Design the pin on which the driven arm of a window regulator turns. It also holds the inner end of the counterbalance spring. Datum: front face of the plate at the pin's hole, + toward the cabin.

The plate is 1.52 mm thick with a 12.12 mm hole. Behind it runs a gear, from -1.57 to -4.61, with an 8.2 mm square hole that must turn with the pin. Behind the gear is the arm, to -7.65, with a 7.2 mm hole. In front, the spring's strip, 2.1 mm thick, lies from +2.3 to +10.3; its straight end passes through the axis, parallel to a flat of the square. The door panel is at +12.

The pin carries about 2.4 kN sideways and 5.8 N m from the spring. It must keep plate, gear and arm together with little end play. 20,000 a year, greased, in a damp door.

Plate, gear and arm all go on from one side, so the pin can be a stepped, headed piece closed by riveting. C10C suits both operations; it is zinc-plated.

From the front come a 15 mm head, a 12 mm journal, an 8 mm square and a 7 mm tail. The journal is 1.62 mm long in a 1.52 mm plate, so the gear is clamped against its shoulder while 0.1 mm of end play remains. At 2.4 kN the plate's hole sees 2,400/(12 × 1.52) = 132 MPa.

The head has a slot 2.4 mm wide and 8 mm deep for the spring's end, in line with the square. About 2.2 mm of solid head stays below the slot to bear on the plate.

The square takes the spring's torque to the gear. The tail is riveted over the arm to an 11.5 mm dome. The rim of that dome is the place to watch when the crank is forced.

The model, in CadQuery:

```python
"""Main pivot. +z points toward the cabin; the brief's datum, the plate's front face at the pin's hole, lies at z = -7."""

import math

import cadquery as cq

SHEET = 1.52
STRIP = 3.04
PLAY = 0.05
ROOM = 0.3
OVAL_DEEP = 5
BEAD_DEEP = 2
SLOTTED_D = 15
SLOT_W = 2.4
JOURNAL_D, PIVOT_TAIL, PIVOT_SQUARE, SQUARE_R, PIVOT_DOME = 12, 7, 8, 1, (11.5, 2.5)
BAND_W = 8
OVAL_Z = -OVAL_DEEP
DIMPLE_Z = -OVAL_DEEP - BEAD_DEEP
HEAD_Z, GEAR_Z, BAND_Z = DIMPLE_Z + PLAY, DIMPLE_Z - SHEET - PLAY, OVAL_Z + ROOM
ARM_Z = GEAR_Z - STRIP


def cylinder(d, top, bottom):
    """A step of the pin between two levels."""
    return cq.Workplane("XY", origin=(0, 0, bottom)).circle(d / 2).extrude(top - bottom)


def dome(d, h, z):
    """A riveted head that stands on the level z; a negative height points to the rear."""
    r, rise = d / 2, 0.75 * h
    radius = (r**2 + rise**2) / (2 * rise)
    half = math.atan(rise / r)
    middle = (radius * math.sin(half), z + h - radius * (1 - math.cos(half)))
    return (
        cq.Workplane("XZ")
        .moveTo(0, z + h)
        .threePointArc(middle, (r, z + h / 4))
        .lineTo(r, z)
        .lineTo(0, z)
        .close()
        .revolve(360, (0, 0, 0), (0, 1, 0))
    )


head = cylinder(SLOTTED_D, BAND_Z + BAND_W, HEAD_Z).edges("%CIRCLE").fillet(0.4)
square = (
    cq.Workplane("XY", origin=(0, 0, ARM_Z))
    .rect(PIVOT_SQUARE, PIVOT_SQUARE)
    .extrude(STRIP)
    .edges("|Z")
    .fillet(SQUARE_R)
)
slot = cq.Workplane("XY", origin=(0, 0, BAND_Z)).rect(2 * SLOTTED_D, SLOT_W).extrude(BAND_W)

result = (
    head
    .union(cylinder(JOURNAL_D, HEAD_Z, GEAR_Z))
    .union(cylinder(PIVOT_TAIL, GEAR_Z, ARM_Z - STRIP))
    .union(square)
    .cut(slot)
    .union(dome(PIVOT_DOME[0], -PIVOT_DOME[1], ARM_Z - STRIP))
)
```
